Each pole of a 40.5 kV SF6 switch has two parallel blades that pass through an insulating shaft and pinch a fixed contact at either end; we need 3,600 blades a year. From the shaft's axis, the contacts are 32 mm thick with silvered lands from 92 to 104 mm, or 84 to 96 mm for earthing, an 8 mm pin crosses the blade 38 mm to either side, where a spring presses it with 122 N, the shaft's slot is 12 x 35.2 mm, and the tank's inner radius is 120 mm. A pair carries 630 A, and 25 kA for 2 s with a 63 kA peak, swings 60° in 40 ms, must keep its arcs off the silvered lands, and stands a 185 kV impulse.

Current, arcs and grip all meet at the blade's ends. Five 1 mm slits divide each end into four main fingers, 4 mm wide, with an arcing finger on either side. Each finger finds its own contact spot. A pair then has 2 x 4 x 4 x 8 = 256 mm², or 2.5 A/mm² at 630 A.

At 25 kA the fingers carry 98 A/mm² and warm by roughly 98² x 2 x 0.0215 / 3.45 = 120 K. Chromium copper stays springy after that.

The arcing fingers are set back 0.4 mm. They clear the silvered lands, and lie at the edges that arrive first and leave last.

The slits start 46 mm from the axis, beyond the 8.2 mm pin holes, which leaves fingers 53 to 60 mm long from back to face. The blade is 212 mm long, so its contact faces reach 4 mm past the middle of the outer lands. Edges are rounded 3 mm on the face and 4 mm on the back to keep the field down.

It is sawn from drawn, aged bar, drilled, slit, milled round and silver plated.

The slits run out on the round of an 80 mm saw, whose axis passes 22 mm from the blade's face. At 10 mm the saw couldn't pass: the arbor in its 22 mm bore alone needs 11 mm, and its collars more. 22 mm clears collars of up to 40 mm; on the blade's back the slits then start 53 mm from the shaft's axis, instead of 49 mm.

The part in CadQuery (millimetres):

```python
"""Contact blade."""

from math import sqrt
import cadquery as cq

BLADE_L, BLADE_W, BLADE_T = 212, 35, 8
BLADE_CORNER, BLADE_EDGES = 6, (3, 4)  # radii in plan, round its face and round its back
FINGERS, FINGER_PITCH, SLIT_W = 4, 5, 1  # main fingers at each end, 0.35 V a spot at most at 63 kA; outside them stand two arcing fingers
SLITS = [(k - FINGERS / 2) * FINGER_PITCH for k in range(FINGERS + 1)]
SLIT_R, SLIT_CHAMFER, SLIT_CHAMFER_R = 46, 0.3, 80  # where the slits end, from the shaft's axis; their edges, and from where these are broken
SLIT_SAW_D, SLIT_SAW_OFF = 80, 22  # the slits run out on the saw's round; its axis from the blade's face, clear of collars of up to 40
SET_BACK = 0.4  # of the arcing fingers, which so pass clear of the silvered lands
PIN_R = 38
PIN_HOLE_D = 8.2

ON_BASE = (True, True, False)


def slit():
    """What the slitting saw takes out of a blade's end, and the chamfers on which the fingers climb a contact."""
    r, mouth = SLIT_SAW_D / 2, SLIT_W / 2 + SLIT_CHAMFER
    saw = (
        cq.Workplane("YZ")
        .center(SLIT_R + sqrt(r**2 - SLIT_SAW_OFF**2) + r, -SLIT_SAW_OFF)
        .slot2D(4 * r, 2 * r)
        .extrude(SLIT_W / 2, both=True)
    )
    chamfers = (
        cq.Workplane("XZ", origin=(0, SLIT_CHAMFER_R, 0))
        .polyline([(-mouth, 0), (mouth, 0), (0, mouth)])
        .close()
        .extrude(-r)
    )
    return saw.union(chamfers)


def make_contact_blade():
    """Two of these pinch each fixed contact with their faces, z = 0. Each finger springs on its own, and under a fault the parallel currents pull it tighter."""
    face_radius, back_radius = BLADE_EDGES
    blade = (
        cq.Workplane("XY", origin=(0, 0, SET_BACK))
        .box(BLADE_W, BLADE_L, BLADE_T - SET_BACK, centered=ON_BASE)
        .edges("|Z")
        .fillet(BLADE_CORNER)
        .faces("<Z")
        .edges()
        .fillet(face_radius)
        .faces(">Z")
        .edges()
        .fillet(back_radius)
    )
    blade = blade.union(
        cq.Workplane("XY").box(FINGERS * FINGER_PITCH, BLADE_L - BLADE_T, SET_BACK, centered=ON_BASE)
    )
    cutter = slit()
    for x in SLITS:
        for turn in (0, 180):
            blade = blade.cut(cutter.rotate((0, 0, 0), (0, 0, 1), turn).translate((x, 0, 0)))
    pin_holes = (
        cq.Workplane("XY")
        .pushPoints([(0, PIN_R), (0, -PIN_R)])
        .circle(PIN_HOLE_D / 2)
        .extrude(BLADE_T)
    )
    return blade.cut(pin_holes)


result = make_contact_blade()
```
